Under the thin perforated top of a welding table, webs in two directions keep it flat. This is the web of the first direction; each table has four, so 1,200 a year.

- It spans between two upright side plates, 10 mm thick, with inner faces 1,430 mm apart. They may be cut through where it meets them, but carry 16 mm bores 25 mm to either side of its mid-plane, 25 and 75 mm below the top plate.
- Four webs, 10 mm thick and 100 mm deep, cross it at right angles, 125 and 425 mm either side of its middle. They are put on after it, from the side away from the top plate.
- Bolts 20 mm across hang from the top in rows 25 mm to either side of its mid-plane.
- It may hang up to 120 mm below the top plate.
- Load: 4.1 kN spread over its length.
- It should hold its own place for welding, and be light.

A flat web laser cut from 10 mm S355 needs no jig if its outline does the locating. It is 100 mm deep, like the webs that cross it. A tab 50 mm high at each end passes through the side plate and ends flush with its outer face.

At each crossing a slot 10.8 mm wide is cut to half depth from the lower edge, so the other web drops over it with 0.4 mm of play a side. The slot is the weak place. Treated as a simple beam, the rib sees about 710 Nm at the inner slots. The 50 mm that remains would carry that at 710,000 / 4,167 = 170 N/mm² even without help from the crossing welds.

Three round-ended windows, 40 mm high, sit between the crossings and remove about 1.8 kg. They leave 30 mm of web above and below. The bolts pass 10 mm clear of its faces.

The model, in FreeCAD:

```python
"""Long rib, drawn flat: X runs along it from its middle, and the edge at Y = 50 meets the top plate."""

import FreeCAD as App
import Part
from FreeCAD import Vector

PITCH = 50
HOLES = 29
SIDE = HOLES * PITCH
PLATE = 10
PLAY = 0.4  # on each side of a crossing web: 0.5 of plate and 0.2 of cut tolerance still go together
APRON_H = 100
INSIDE = SIDE - 2 * PLATE
TAB_H = 50
RIB_INNER = 125
RIB_OUTER = 425
RIBS = [-RIB_OUTER, -RIB_INNER, RIB_INNER, RIB_OUTER]
WINDOW_H = 40
WINDOW_POST = 80  # web between two windows
slot_side = -1


def plate(length, height, x=0, y=0):
    """Box of the plate's thickness, centred on (x, y, 0)."""
    corner = Vector(x - length / 2, y - height / 2, -PLATE / 2)
    return Part.makeBox(length, height, PLATE, corner)


def window(length, height, x):
    """Round-ended slot through the plate, centred on (x, 0, 0)."""
    r = height / 2
    x0 = x - length / 2 + r
    x1 = x + length / 2 - r
    z = -PLATE / 2
    a, b = Vector(x0, -r, z), Vector(x1, -r, z)
    c, d = Vector(x1, r, z), Vector(x0, r, z)
    wire = Part.Wire([
        Part.LineSegment(a, b).toShape(),
        Part.Arc(b, Vector(x1 + r, 0, z), c).toShape(),
        Part.LineSegment(c, d).toShape(),
        Part.Arc(d, Vector(x0 - r, 0, z), a).toShape(),
    ])
    return Part.Face(wire).extrude(Vector(0, 0, PLATE))


web = plate(INSIDE, APRON_H).fuse(plate(SIDE, TAB_H)).removeSplitter()
cuts = [plate(PLATE + 2 * PLAY, APRON_H, at, slot_side * APRON_H / 2) for at in RIBS]
for left, right in zip(RIBS, RIBS[1:]):
    cuts.append(window(right - left - WINDOW_POST, WINDOW_H, (left + right) / 2))

result = web.cut(cuts).removeSplitter()
Part.show(result)
```
